- Corner post at the right front of a welded robot frame; a side wing hangs from it on two butt hinges.
- Datum: the lower end, and the outer face.
- Level 25 mm square aluminium rails with a 3 mm wall are welded to its inner and rear faces, from 0 to 25 mm up.
- At the top a like rail runs inward, its upper face 230 mm up, and forms a closed corner with the post. Another meets the rear face from 205 to 230 mm.
- The hinges lie on the front face, with M5 screws at 6, 36, 66, 87, 117 and 147 mm, 9.5 mm in from the outer face.
- A front panel takes one M5 screw at 180 mm, 12 mm in.
- With the wing caught, the hinges pull with up to 2.6 kN in all, mostly outward, centred 60 mm up.
- One a year.

The hinge pull sets the section. Between the lower and upper rails the post spans 180 mm, and the pull acts 35 mm above the lower ones: at most 2.6 kN x 35 x 145 / 180 = 73 N m. A 25 x 25 x 3 tube has a modulus of 1735 mm³, so it sees 42 MPa. The screw holes lie near the middle of the front wall and cost little against a sideways pull.

It is 6061, as the rails are, for welding. The foot is square. The top is mitred at 45° to meet the roof rail, so the corner closes without a cap; the outer face is the long side, at 230 mm.

Seven 7.1 mm holes in the front wall take M5 rivet nuts, because a 3 mm wall gives a loaded M5 thread under four turns. All are drilled in one jig, so the hinges line up.

The model, in CadQuery:

```python
"""Right front post, lying along X: its lower end is at x = 0, its outer face at y = 12.5 and its front face at z = -12.5."""

import cadquery as cq

TUBE = 25
WALL = 3
TUBE_R = 1
MID = TUBE / 2
RIVET = {4: 6.1, 5: 7.1}
HALF = 340
BASE_Z = 180
ROOF_Z = 410
PANEL_SCREWS = [(-284, 398), (-15, 398), (284, 398), (-328, 360), (328, 360), (-292, 191), (292, 191)]
WING_PANEL_T = 6
WING_FACE = HALF + 3  # inner face of the panel
WING_IN = WING_FACE + WING_PANEL_T
WING_X = WING_IN + MID
HINGE_PIN = (346, -4)
HINGE_Z = (216, 297)
HINGE_PITCH, HINGE_HOLE = 30, WING_X - HINGE_PIN[0]
HINGE_SCREW_Z = [z + k * HINGE_PITCH for z in HINGE_Z for k in (-1, 0, 1)]

POST_LENGTH = ROOF_Z - MID - BASE_Z

hinge = [(z - BASE_Z, HINGE_PIN[0] - HINGE_HOLE - HALF + MID) for z in HINGE_SCREW_Z]
panel = [(z - BASE_Z, x - HALF + MID) for x, z in PANEL_SCREWS if x > HALF - TUBE]

bore = cq.Workplane("YZ").rect(TUBE - 2 * WALL, TUBE - 2 * WALL).extrude(POST_LENGTH + TUBE)

# 45 degree mitre at the upper end, longest on the outer face
mitre = (
    cq.Workplane("XY")
    .polyline([
        (POST_LENGTH - TUBE, -TUBE),
        (POST_LENGTH + 2 * TUBE, -TUBE),
        (POST_LENGTH + 2 * TUBE, 2 * TUBE),
    ])
    .close()
    .extrude(TUBE, both=True)
)

# rivet holes in the front wall only
holes = (
    cq.Workplane("XY", origin=(0, 0, -MID))
    .pushPoints(hinge + panel)
    .circle(RIVET[5] / 2)
    .extrude(WALL + 1)
)

result = (
    cq.Workplane("YZ")
    .rect(TUBE, TUBE)
    .extrude(POST_LENGTH + TUBE)
    .edges("|X")
    .fillet(TUBE_R)
    .cut(bore)
    .cut(mitre)
    .cut(holes)
)
```
